Design the swinging conductor that carries the moving contact in each pole of a 125 A breaker. We need 400,000 a year.

Positions are from its 3 mm hinge pin, with the arm resting on its carrier and the contact ahead.

- The carrier's slot is 4.3 mm wide. Its stop lies 5.5 mm above the pin, 14 to 16 mm behind it.
- A spring pushes up with as much as 77 N, 8.5 mm behind the pin, from a level 2 mm below it.
- On closing, the arm turns 8° off its stop. A contact tip 8 × 4 × 1.5 mm must then lie flat, its back level with the pin and its centre 20 mm ahead.
- A fault can throw the arm 25° off the stop.
- With the breaker open, a round boss of 3.3 mm radius stands 9.7 mm ahead and 8.2 mm up.
- A 25 mm² braid joins about 17 mm behind the pin.
- Arc plates leave a way 6.4 mm wide, out to 25 mm ahead.

125 A must pass a pin hole in a slot only 4.3 mm wide. The arm is therefore stamped on edge from 4 mm copper and silvered, and gets its section from depth.

At the 3.2 mm hole it is 10.5 mm deep. That leaves (10.5 − 3.2) × 4 = 29 mm², or 4.3 A/mm². The tail has no hole, so 7.5 mm of depth gives it 30 mm². Its top edge meets the carrier's stop and its lower edge is the spring's seat.

The edge under the tip is tilted 8° to the tail. The arm turns by the same angle against its spring as the contacts close, so the tip ends flat on the fixed one.

The top edge dips by about 1.2 mm, 9.7 mm ahead of the pin. The boss comes down to 8.2 − 3.3 = 4.9 mm there, and a straight edge at 5.5 mm would strike it before the arm was fully open.

The part in CadQuery (millimetres):

```python
"""Moving arm. About its pin."""

from math import cos, radians, sin
import cadquery as cq

PAD = 6
STRAP_T = 2.5
STRAP_R = 2
LOOP_TOP = PAD + 2 * (STRAP_T + STRAP_R)
TIP_U, TIP, TIP_T = 32, 8, 1.5
ARM_T = 4
ARM_TAIL = -17
ARM_TOP = 5.5
ARM_BOTTOM = -2
ARM_PIN = cq.Vector(12, 18)
WIPE = 8


def polar(length, angle):
    return cq.Vector(length * cos(radians(angle)), length * sin(radians(angle)))


def turned(point, angle):
    c, s = cos(radians(angle)), sin(radians(angle))
    return cq.Vector(point.x * c - point.y * s, point.x * s + point.y * c)


TIP_SEAT = turned(cq.Vector(TIP_U, LOOP_TOP + 2 * TIP_T) - ARM_PIN, -WIPE)

heel, toe = TIP_SEAT - polar(TIP / 2 + 1, -WIPE), TIP_SEAT + polar(TIP / 2 + 0.8, -WIPE)
dip = (14.5, ARM_TOP, 4), (9.7, ARM_TOP - 1.3, 4), (4, ARM_TOP, 4)  # under the round boss

# corners (u, h, radius)
corners = [
    (ARM_TAIL, ARM_BOTTOM, 0.5),
    (-4.4, ARM_BOTTOM, 1),
    (-2.8, -5, 3),
    (4, -5, 4),
    (heel.x, heel.y, 3),
    (toe.x, toe.y, 0.8),
    (toe.x - 2, ARM_TOP, 2),
    *dip,
    (ARM_TAIL, ARM_TOP, 0.5),
]

arm = (
    cq.Workplane("YZ")
    .polyline([(u, h) for u, h, _ in corners])
    .close()
    .extrude(ARM_T / 2, both=True)
)
for u, h, radius in corners:
    arm = arm.edges(cq.selectors.NearestToPointSelector((0, u, h))).fillet(radius)

result = arm.cut(cq.Workplane("YZ").circle(3.2 / 2).extrude(ARM_T, both=True))
```
